- Holds a piercing punch square on the front face of a sliding steel block. Two blocks, two retainers a year.
- Punch: ISO 8020 form B, shank 8 mm, 50 mm long, head 11 x 5 mm. The head bears on the block's face.
- Datum: the punch axis on that face. The face ends 11 mm above it and, on one block, 22 mm to one side. It reaches 73 mm below.
- A urethane stripper on the shank in front needs at least 30 mm of the punch's length.
- Piercing pushes the head into the block. Withdrawal pulls with about 1.5 kN.
- The punch must be set to its die on assembly and then keep that place. Oily.

Only the withdrawal pull tries to lift this piece; the stripper's push presses it onto the block, which also takes the piercing force. What matters is position. Prehardened P20 is milled and ground flat, and needs no heat treatment that could move the holes.

The plate is 40 x 62 x 18 mm. Its 18 mm leaves 32 mm of punch for the stripper, and still guides the shank over 13 mm beyond the head. The head sits in a recess 12 mm wide and 5 mm deep. It pulls on a ring of about 45 mm², so 1.5 kN is 33 MPa.

The top is flush with the block, 11 mm over the axis, and the sides are 20 mm out, inside the narrower face. All fixings therefore go below the punch: two M8 screws and two 8 mm dowels, placed crosswise. Punch and dowel holes are reamed in one set-up. Once the punch is set, the dowels keep it there.

CAD program (CadQuery, mm):

```python
"""Punch retainer. Its origin is the punch axis on the block's face; Y points up, Z out of the block."""

import cadquery as cq

CORNER_BEVEL = 3
PUNCH_D = 8
PUNCH_HEAD = (11, 5)
RETAINER = (40, 62, 18)
RETAINER_TOP = 11

# M8 screws and reamed dowel holes
SCREW_CLEAR = 9
SCREW_BORE = 15
SCREW_SEAT = 8
SCREWS = [(-9, -21), (9, -40)]
DOWEL_D = 8
DOWELS = [(10, -20), (-10, -40)]

width, length, height = RETAINER

result = (
    cq.Workplane("XY")
    .center(0, RETAINER_TOP - length / 2)
    .rect(width, length)
    .extrude(height)
    .edges("|Z")
    .chamfer(CORNER_BEVEL)
)

# Punch hole, with room for the head on the block's side
result = (
    result.faces("<Z")
    .workplane(origin=(0, 0, 0))
    .cboreHole(PUNCH_D, PUNCH_HEAD[0] + 1, PUNCH_HEAD[1])
)

# Counterbored screw holes and reamed dowel holes
result = (
    result.faces(">Z")
    .workplane(origin=(0, 0, height))
    .pushPoints(SCREWS)
    .cboreHole(SCREW_CLEAR, SCREW_BORE, height - SCREW_SEAT)
    .faces(">Z")
    .workplane(origin=(0, 0, height))
    .pushPoints(DOWELS)
    .hole(DOWEL_D)
)
```
